We need an adapter that hangs an electric motor on a gear reducer and closes the reducer's input end. Heights count from the reducer's seat face, outward along the input shaft.

The seat has a 62 mm bore and six M8 threads on a 75 mm circle. In the bore, a bearing ring of 62 mm ends at -7 and pushes outward with 3.3 kN; this part must hold it. A 35 mm shaft passes through, sealed by a 35 x 52 x 7 lip seal that is changed from the motor side.

The motor's face sits at 21. It has a 200 mm flange, a 130 mm spigot 3.5 high and four M10 bolts on 165 mm at 45°. It weighs 16 kg, centred 130 mm beyond its face. The bolt heads and spring washers, 8.6 together, go behind the flange; the reducer's frame behind them reaches up to -2 at most.

Outdoor use, oil inside. Yearly need: 20,000.

The part spans from a 75 mm screw circle to a 200 mm motor flange, and a solid disc 21 mm thick would be heavy. I die-cast a thin dish in A380 aluminium, stiffened by six radial ribs and a zigzag of 2 mm ribs under the motor's face. The seats are then turned.

A 7 mm spigot reaches the bearing ring and passes its thrust to the six screws, 550 N each. The motor's weight adds 157 N x 151 mm = 24 Nm. A 59 mm groove on the spigot squeezes a 2 mm O-ring by about a quarter.

The hub is 7.5 mm thick, so 8 mm screw heads end at 15.5, below the motor's spigot at 17.5. The 130.04 mm recess is 4.5 deep, so the motor seats on its face. The bolt bosses start at 9, which leaves 0.4 mm between the bolt heads and the seat plane. Two notches in the rim let a lever pry the motor off.

The part in build123d (millimetres):

```python
"""Motor flange."""

from functools import cache
from math import cos, pi, radians, sin, sqrt, tan
from build123d import *

FRONT_BEARING = (35, 62, 18)
IN_SEAL = (35, 52, 7)
SPIGOT_PLAY = 0.08
LEAD_IN = 1
GLAND_W = 2.65
GLAND_DEPTH = 1.5
FRONT_SHOULDER = 49
DRAFT, STOCK, WALL, BLEND = 1, 0.5, 3.5, 0.8
FLANGE_SEAT, MOTOR_FACE = 74, 95
FLANGE_H = MOTOR_FACE - FLANGE_SEAT
FLANGE_D, MOTOR_PCD, RECESS_D, RECESS_DEPTH, MOTOR_HOLE_D = 200, 165, 130.04, 4.5, 11  # recess 130 G7
FLANGE_PCD = 75
FLANGE_SCREWS = 6
FLANGE_HUB_H = 7.5
FLANGE_SPIGOT_L, FLANGE_GLAND = FLANGE_SEAT - FRONT_SHOULDER - FRONT_BEARING[2], -5
FLANGE_RIM_W, FLANGE_RIM_H, FLANGE_RING_R, FLANGE_BACK, FLANGE_FOOT_R = 3.5, 8, 69.5, 9, 44
RIB_W, NODE_R, NODE_INNER, NODE_OUTER, NODE_ANGLE, BRACE_OFFSET = 2, 3.5, 71.5, 95.5, 14.3, 16.3
RIB_DRAFT, BRACE_L, BOLT_BOSS_R, BOLT_NECK_W = 2, 36, 11.5, 10
PRY_L, PRY_W, PRY_DEPTH = 22.5, 12.5, 4.5
DISH_HUB_R, DISH_FLAT_R, DISH_FLOOR, DISH_RIB_R, DISH_RIB_H = 31, 40, 4, 60, 13.5
CLEARANCE_D = 9


def polar(radius, angle):
    return radius * cos(radians(angle)), radius * sin(radians(angle))


def circle_of(diameter, count, start=0):
    return [polar(diameter / 2, start + 360 * k / count) for k in range(count)]


FLANGE_PLACES = circle_of(FLANGE_PCD, FLANGE_SCREWS)
MOTOR_PLACES = circle_of(MOTOR_PCD, 4, 45)


def turned(*profile):
    """A solid of revolution about Z from (radius, z) corners; a third number rounds its corner."""
    with BuildPart() as body:
        with BuildSketch(Plane.XZ):
            Polygon(*[corner[:2] for corner in profile], align=None)
            for r, z, blend in (corner for corner in profile if len(corner) == 3):
                fillet(vertices().sort_by_distance((r, z))[0], blend)
        revolve(axis=Axis.Z)
    return body.part


def tube(bore, outside, start, end):
    return turned((bore / 2, start), (outside / 2, start), (outside / 2, end), (bore / 2, end))


def boss(radius, depth, draft=DRAFT):
    """A round boss whose top is at the origin."""
    return turned((0, 0), (radius, 0), (radius + depth * tan(radians(draft)), -depth), (0, -depth))


def rib(length, width, depth, draft=DRAFT):
    """A drafted rib along X whose top is at the origin."""
    spread = 2 * depth * tan(radians(draft))
    with BuildPart() as body:
        with BuildSketch(Plane.XY.offset(-depth)):
            Rectangle(length + spread, width + spread)
        extrude(amount=depth, taper=draft)
    return body.part


def cored_hole(diameter, depth):
    """The tapered lead that a core pin leaves for a drill of that diameter."""
    return boss(diameter / 2 - 0.3, depth, -1.5)


def seat(diameter, depth):
    """A bore down from the origin, with a 30 degree lead-in for a seal or a bearing."""
    r = diameter / 2
    return turned((0, 0), (r + LEAD_IN * tan(pi / 6), 0), (r, -LEAD_IN), (r, -depth), (0, -depth))


def gland(diameter, start):
    """The O-ring groove of a spigot."""
    return tube(diameter - 2 * GLAND_DEPTH, diameter + 1, start, start + GLAND_W)


def spigot_stock(diameter, end, shoulder, outside):
    """What the lathe takes off a spigot that points down, its end and its shoulder."""
    r = (diameter - SPIGOT_PLAY) / 2
    return turned((r - 12, end - 1), (outside, end - 1), (outside, shoulder), (r, shoulder), (r, end + 0.5),
                  (r - 0.5, end), (r - 12, end))


@cache
def flange_casting():
    top, edge, recess = FLANGE_H + STOCK, FLANGE_D / 2, RECESS_D / 2 - STOCK
    floor, rim_back, rim = FLANGE_H - RECESS_DEPTH, FLANGE_H - FLANGE_RIM_H, FLANGE_D / 2 - FLANGE_RIM_W
    spigot, bore, end = FRONT_BEARING[1] / 2 + STOCK, IN_SEAL[1] / 2 - STOCK, -FLANGE_SPIGOT_L - STOCK
    web = [(FLANGE_RING_R + 0.3, FLANGE_BACK + 3), (rim - 0.2, rim_back + 2.5)]
    depth = top - FLANGE_BACK
    with BuildPart() as casting:
        # Zigzag ribs with round nodes, and a brace on each side of the bolt bosses
        node = Vector(polar(NODE_OUTER, NODE_ANGLE))
        slant = node - Vector(NODE_INNER, 0)
        with Locations((0, 0, top)):
            with PolarLocations(0, 4):
                for way in (-1, 1):
                    with Locations(((node.X + NODE_INNER) / 2, way * node.Y / 2)):
                        add(rib(slant.length, RIB_W, depth, RIB_DRAFT), rotation=(0, 0, way * slant.get_angle(Vector(1, 0))))
                with Locations((NODE_INNER, 0), (node.X, node.Y), (node.X, -node.Y)):
                    add(boss(NODE_R, depth, RIB_DRAFT))
            with PolarLocations(MOTOR_PCD / 2, 4, 45):
                add(rib(sqrt(2) * (node.X - node.Y), RIB_W, depth, RIB_DRAFT), rotation=(0, 0, 90))
                add(rib(BRACE_L, BOLT_NECK_W, depth, RIB_DRAFT))
                with Locations((0, BRACE_OFFSET), (0, -BRACE_OFFSET)):
                    add(rib(BRACE_L, RIB_W, depth, RIB_DRAFT))
        with Locations((0, 0, FLANGE_H - PRY_DEPTH)), PolarLocations(edge - PRY_L / 2, 2):
            add(rib(PRY_L, PRY_W, depth, RIB_DRAFT))
        add(turned((recess + 2, FLANGE_BACK + 1), (edge - 1, rim_back + 1), (edge - 1, top), (recess + 2, top)),
            mode=Mode.INTERSECT)
        # Dish with spigot, centring ring and rim
        add(turned((bore + 0.1, end), (spigot, end), (spigot + 0.2, -STOCK), (FLANGE_FOOT_R, -STOCK),
                   (FLANGE_FOOT_R + 0.5, 1), (recess - 5, FLANGE_BACK, 5), (FLANGE_RING_R, FLANGE_BACK), (edge, rim_back),
                   (edge - 0.2, top), (rim, top), *reversed(web), (FLANGE_RING_R, top), (recess + 0.2, top),
                   (recess, floor - STOCK), (DISH_FLAT_R, DISH_FLOOR), (DISH_HUB_R - 2, DISH_FLOOR),
                   (DISH_HUB_R - 2, FLANGE_HUB_H), (bore - 0.2, FLANGE_HUB_H)))
        fillet(edges(Select.NEW), BLEND)
        with Locations((0, 0, top)), Locations(*MOTOR_PLACES):
            add(turned((0, 0), (BOLT_BOSS_R, 0), (BOLT_BOSS_R + 0.3, WALL - depth), (BOLT_BOSS_R, -depth), (0, -depth)))
            add(cored_hole(MOTOR_HOLE_D, depth - 1.5), mode=Mode.SUBTRACT)
        with Locations(Pos(0, 0, FLANGE_BACK) * Rot(180, 0, 0)), PolarLocations(MOTOR_PCD / 2, 4, 45):
            with Locations((-BOLT_BOSS_R - 0.3, 0), (BOLT_BOSS_R + 0.3, 0)):
                add(boss(2.3, 9, -3), mode=Mode.SUBTRACT)  # cored from behind
        # Hub with pads for the screws, and a radial rib between each two
        with BuildPart():
            with BuildSketch(Plane.XY.offset(DISH_FLOOR - 0.5)):
                Circle(DISH_HUB_R + 0.7)
                with PolarLocations(FLANGE_PCD / 2 + 2, FLANGE_SCREWS):
                    Rectangle(22, 17.2)
                fillet(vertices().filter_by(lambda v: abs(v.Y) > 1), 2)
            extrude(amount=FLANGE_HUB_H - DISH_FLOOR + 0.5, taper=10)
            fillet(edges().group_by(Axis.Z)[-1], BLEND)
            Hole(bore + 1)
        with BuildPart(mode=Mode.PRIVATE) as spoke:
            with BuildSketch(Plane.XZ):
                Polygon((DISH_HUB_R - 1, 2), (FLANGE_FOOT_R, 2), (DISH_RIB_R, FLANGE_BACK + 1), (DISH_RIB_R, DISH_RIB_H),
                        (DISH_HUB_R - 1, FLANGE_HUB_H - 0.5), align=None)
            extrude(amount=WALL / 2, both=True)
            fillet(faces().sort_by(SortBy.AREA)[-3].edges().sort_by(SortBy.LENGTH)[-2:], 1.2)
        with PolarLocations(0, FLANGE_SCREWS, 180 / FLANGE_SCREWS):
            add(spoke.part)
        fillet(edges(Select.NEW), BLEND)
        with Locations((0, 0, FLANGE_HUB_H)), Locations(*FLANGE_PLACES):
            add(cored_hole(CLEARANCE_D, FLANGE_HUB_H - 1), mode=Mode.SUBTRACT)
        # Two notches for prying the motor off
        with BuildSketch(Plane.XY.offset(FLANGE_H - PRY_DEPTH)):
            with PolarLocations(rim, 2):
                Rectangle(4 * FLANGE_RIM_W, PRY_W)
        extrude(amount=2 * PRY_DEPTH, taper=-3, mode=Mode.SUBTRACT)
    return casting.part


@cache
def make_motor_flange():
    with BuildPart() as flange:
        add(flange_casting())
        split(bisect_by=Plane.XY.offset(FLANGE_H), keep=Keep.BOTTOM)
        add(tube(0, RECESS_D, FLANGE_H - RECESS_DEPTH, FLANGE_H), mode=Mode.SUBTRACT)
        add(spigot_stock(FRONT_BEARING[1], -FLANGE_SPIGOT_L, 0, FLANGE_FOOT_R + 2), mode=Mode.SUBTRACT)
        add(gland(FRONT_BEARING[1], FLANGE_GLAND), mode=Mode.SUBTRACT)
        with Locations((0, 0, FLANGE_HUB_H)):
            add(seat(IN_SEAL[1], FLANGE_H), mode=Mode.SUBTRACT)
            with Locations(*FLANGE_PLACES):
                Hole(CLEARANCE_D / 2)
        with Locations(*MOTOR_PLACES):
            Hole(MOTOR_HOLE_D / 2)
    return flange.part


result = make_motor_flange()
```
